- Through this piece an emptying station sucks the dust out of a robot's container. While the robot cleans, it must stay shut.
- Datum: robot's centre at floor level; x left, y rearward, z up.
- The container's rear wall is round, radius 161.3. It has an opening 17.9 mm wide and 21.1 high, with rounded corners, centred at x −113.5, z 46.
- Behind the wall lies the dust channel, whose far side is at y 79.8. Leave at least 10 mm there for the dust to pass.
- A rubber flap, 12.6 × 15.8 × 1 mm, does the closing. It is bonded along its top edge and swings toward the station.
- Suction inside while cleaning: up to 4,000 Pa.
- Visible at the rear; dry dust and hair.
- 60,000 a year.

The flap has to lie on the station's side of its seat, so that cleaning suction pulls it shut and the station's suction lifts it. A separate box lets it be bonded in the open, before the box slides into the container.

I mould the box in ABS, drafted 0.5 degrees toward the inside, so it slides in easily and fills the opening at its mouth to within about 0.2 mm. Glue all round the mouth closes this gap and holds the box against the station's suction. The box has no stop, so a jig sets its depth while the glue cures. Its outer end follows the container's curve, set back by 0.6 mm. Its inner end is at y 92, which leaves 12 mm of channel.

The end wall is 1.5 mm thick with a window of 9.8 × 11 mm. Round it the flap has 1.4 mm of seat at the sides, 0.9 below and 3.9 above for the bond. At 4,000 Pa the flap is held by 0.004 × 9.8 × 11 = 0.4 N. The side walls are 1.3 mm thick at the mouth and thicker round the flap. All hollows open rearward, so the mould needs no slides.

CAD program (FreeCAD, mm):

```python
"""Port."""

import math

import FreeCAD as App
import Part
from FreeCAD import Vector

BIN_R = 161.3
PORT_X = (-122.4, -104.6)
PORT_Y = 92
PORT_Z = (35.5, 56.5)


def oblong(x0, x1, z0, z1, r, y):
    """A rectangular wire with rounded corners, in the XZ plane at y."""
    k = r * (1 - math.sqrt(0.5))

    def line(a, b):
        return Part.LineSegment(Vector(a[0], y, a[1]), Vector(b[0], y, b[1])).toShape()

    def arc(a, b, c):
        return Part.Arc(*[Vector(x, y, z) for x, z in (a, b, c)]).toShape()

    return Part.Wire([
        line((x0 + r, z0), (x1 - r, z0)),
        arc((x1 - r, z0), (x1 - k, z0 + k), (x1, z0 + r)),
        line((x1, z0 + r), (x1, z1 - r)),
        arc((x1, z1 - r), (x1 - k, z1 - k), (x1 - r, z1)),
        line((x1 - r, z1), (x0 + r, z1)),
        arc((x0 + r, z1), (x0 + k, z1 - k), (x0, z1 - r)),
        line((x0, z1 - r), (x0, z0 + r)),
        arc((x0, z0 + r), (x0 + k, z0 + k), (x0 + r, z0)),
    ])


def port_outline(grow, y):
    return oblong(PORT_X[0] - grow, PORT_X[1] + grow, PORT_Z[0] - grow, PORT_Z[1] + grow, 2.5 + grow, y)


def drafted(grow, y0, y1, angle):
    """A solid that has the port outline's size at y0 and narrows toward y1."""
    inset = abs(y1 - y0) * math.tan(math.radians(angle))
    return Part.makeLoft([port_outline(grow, y0), port_outline(grow - inset, y1)], True, True)


port = drafted(0.02, 124, PORT_Y, 0.5)
port = port.common(Part.makeCylinder(BIN_R - 0.6, 70))
port = port.cut(drafted(-1.3, 125, PORT_Y + 11, 0.5))
port = port.cut(drafted(-2.2, PORT_Y + 11.1, PORT_Y + 1.5, 0.5))  # a frame lies inside its mouth
window = oblong(PORT_X[0] + 4, PORT_X[1] - 4, PORT_Z[0] + 3.5, PORT_Z[1] - 6.5, 1, 80)
port = port.cut(Part.Face(window).extrude(Vector(0, 20, 0)))

result = port
Part.show(result)
```
